In a robot's forearm drive, a motor pinion turns the hollow input of a reducer through this gear. Datum: the input tube's end face; "out" points away from the reducer.

- Input tube: 45 mm outside, 36 inside, with six M3 threads on a 40.5 mm circle in its end.
- A 30 mm sleeve, which turns with the reducer's output, passes through the middle.
- Pinion: module 1, 38 teeth, 20°, from 8 mm out to 3 mm back, 47.5 mm off the axis.
- Room: 66 mm across, from 10 mm out to 17 mm back.
- Torque: 1.9 N m rated, 5.7 N m peak, at 2,800 rpm in grease.
- Little backlash; 1,000 a year.

A centre distance of 47.5 mm with 38 teeth leaves 57 for this wheel, 59 mm over the tips. The peak torque puts only 5.7 / 0.0285 = 200 N on a tooth. Wear therefore matters more than strength, and I take 16MnCr5, hobbed and case-hardened. The teeth are 9 mm wide, inside the pinion's 11, so they always mesh over their full width.

The wheel has to sit true on the tube. A ground 45 mm bore runs 8 mm along it, partly under a plain hub 53 mm across. A 3.5 mm web with a 34 mm hole lies on the tube's end and clears the sleeve by 2 mm all round. The six M3 heads sit in a 48 mm recess, 3.5 mm deep, so they stay below the outer face.

CAD program (CadQuery, mm):

```python
"""Roll wheel. The input tube's end face lies at z = -30, and out is toward -z."""

import math
import cadquery as cq

LEAD_IN = 0.5
CLEAR = {3: 3.4, 4: 4.5, 5: 5.5, 6: 6.6, 8: 9, 10: 11, 12: 13.5, 16: 18}


def polar(r, angle):
    return r * math.cos(math.radians(angle)), r * math.sin(math.radians(angle))


def flank(module, teeth, backlash, r):
    """Half the angle that a 20 degree involute tooth takes at radius r."""
    pitch, pressure = module * teeth / 2, math.radians(20)
    roll = math.acos(min(1, pitch * math.cos(pressure) / r))
    return math.degrees((math.pi * module / 2 - backlash) / (2 * pitch) + math.tan(pressure) - pressure - math.tan(roll) + roll)


def tip_diameter(module, teeth):
    return module * (teeth + 2)


def tooth_gaps(module, teeth, start, end, backlash=0.08):
    """The gaps of a spur gear that has a tooth on +x."""
    pitch = module * teeth / 2
    radii = [pitch + module * h for h in (-1.25, -0.9, 0, 1.1)]
    left, right = ([polar(r, s * (180 / teeth - flank(module, teeth, backlash, r))) for r in radii] for s in (1, -1))
    gap = (
        cq.Workplane("XY", origin=(0, 0, start))
        .moveTo(*right[0])
        .lineTo(*right[1])
        .threePointArc(right[2], right[3])
        .lineTo(*left[3])
        .threePointArc(left[2], left[1])
        .lineTo(*left[0])
        .close()
        .extrude(end - start)
        .val()
    )
    return cq.Compound.makeCompound(
        [gap.rotate(cq.Vector(0, 0, 0), cq.Vector(0, 0, 1), 360 * (k + 0.5) / teeth) for k in range(teeth)]
    )


MODULE, TEETH, WHEEL_START, WHEEL_END = 1, 57, -37, -28
ROLL_INPUT, ROLL_INPUT_END = 45, -30
BOLT_CIRCLE, BOLT_COUNT, BOLT_SIZE = 40.5, 6, 3
ROLL_WHEEL_WEB = 3.5

tip, hub, bore, recess, seat = tip_diameter(MODULE, TEETH) / 2, 53 / 2, 34 / 2, 48 / 2, ROLL_INPUT / 2
top, web = -22, ROLL_INPUT_END - ROLL_WHEEL_WEB

# The blank's section in (r, z), with its outer corners chamfered
blank = (
    cq.Workplane("XZ")
    .polyline([
        (tip - LEAD_IN, WHEEL_START),
        (tip, WHEEL_START + LEAD_IN),
        (tip, WHEEL_END - LEAD_IN),
        (tip - LEAD_IN, WHEEL_END),
        (hub, WHEEL_END),
        (hub, top - LEAD_IN),
        (hub - LEAD_IN, top),
        (seat + LEAD_IN, top),
        (seat, top - LEAD_IN),
        (seat, ROLL_INPUT_END),
        (bore + LEAD_IN, ROLL_INPUT_END),
        (bore, ROLL_INPUT_END - LEAD_IN),
        (bore, web + LEAD_IN),
        (bore + LEAD_IN, web),
        (recess, web),
        (recess, WHEEL_START + LEAD_IN),
        (recess + LEAD_IN, WHEEL_START),
    ])
    .close()
    .revolve(360, (0, 0, 0), (0, 1, 0))
)

# Clearance holes for the screws
screws = (
    cq.Workplane("XY", origin=(0, 0, web))
    .polarArray(BOLT_CIRCLE / 2, 0, 360, BOLT_COUNT)
    .circle(CLEAR[BOLT_SIZE] / 2)
    .extrude(ROLL_WHEEL_WEB)
)

wheel = blank.cut(tooth_gaps(MODULE, TEETH, WHEEL_START, WHEEL_END)).cut(screws)

result = wheel
```
